In a robot's wrist, a thin steel cup, the flexspline of a strain wave reducer, drives the wrist head. Its bottom must be pressed to the head and centred on it, and the end of the fast input shaft needs support at the same place.

Heights are from the head's seat. The head has a reamed 10 mm bore and six M5 threads on a 19 mm circle, all through a wall 10.5 mm thick, behind which bevel gears run. The cup's boss is 3.5 mm thick and 27.2 mm across, with a 10 mm bore. Two locating pins, on a 21.5 mm circle, end at height 3. The shaft carries a ball bearing, 4 × 9 × 4 mm, at height 6.5 to 10.5; its outer ring must float lengthwise. Apart from the shaft, rotating parts begin at height 20.6.

Peak torque is 43 N m. Count on 8 kN per screw and friction of 0.15. The room is greased. 600 a year.

Friction should carry the torque: 6 × 8,000 × 0.15 × 0.0095 = 68 N m against the 43 N m peak. That needs a stiff disc under the screw heads, so this is C45, turned from bar and blackened.

The disc is 28 mm across, just over the boss, and 7 mm thick. Its top lies at height 10.5, so the 5 mm heads end at 15.5, clear of the rotating parts.

A 9.99 mm spigot runs through the cup's bore and 5 mm into the head. It centres both with 0.01 mm of play, since an eccentric cup would load the teeth unevenly. The screw holes are a close 5.3 mm. Their mouths are drawn sharp, but the fillet under an M5 head may be 5.7 mm across: before the disc is made, they need a 0.3 mm chamfer on top, to 5.9 mm, so that the heads sit flat.

The bearing's seat is bored 9.01 mm, a sliding fit, and 4.5 mm deep, which leaves the ring 0.5 mm to float. It is bored while a collet holds the spigot, so that shaft and cup share one axis. Behind it a 7 mm bore runs through.

The model, in CadQuery:

```python
"""J5 clamp: it presses the cup to the wrist head. z starts at the wrist's centre, so the head's seat, height 0 in the brief, lies at z = 26."""

import cadquery as cq

CLOSE_FIT = 0.01  # play of the spigot in the cup and the head, and of the bearing in its seat

CUP_BORE, CUP_SCREW, CUP_BOSS_CIRCLE, CUP_BOSS_SCREWS = 10, 5, 19, 6
J5_BOSS = 26
CLOSE = 0.3
PILOT_BEARING, J5_CLAMP_TOP = J5_BOSS + 6.5, J5_BOSS + 10.5

start, flange, step = J5_BOSS - 5, J5_BOSS + 3.5, PILOT_BEARING - 0.5
edge = 0.3
spigot = (CUP_BORE - CLOSE_FIT) / 2
rim = 28 / 2
bore = 7 / 2
bearing = (9 + CLOSE_FIT) / 2

# Points (radius, z) along the outside, then back down the bore, with the outer corners chamfered
profile = [
    (spigot - edge, start),
    (spigot, start + edge),
    (spigot, flange),
    (rim - edge, flange),
    (rim, flange + edge),
    (rim, J5_CLAMP_TOP - edge),
    (rim - edge, J5_CLAMP_TOP),
    (bearing + edge, J5_CLAMP_TOP),
    (bearing, J5_CLAMP_TOP - edge),
    (bearing, step),
    (bore + edge, step),
    (bore, step - edge),
    (bore, start + edge),
    (bore + edge, start),
]

part = cq.Workplane("XZ").polyline(profile).close().revolve(360, (0, 0), (0, 1))

# screws
screws = (
    cq.Workplane("XY", origin=(0, 0, flange))
    .polarArray(CUP_BOSS_CIRCLE / 2, 0, 360, CUP_BOSS_SCREWS)
    .circle((CUP_SCREW + CLOSE) / 2)
    .extrude(J5_CLAMP_TOP - flange)
)

result = part.cut(screws)
```
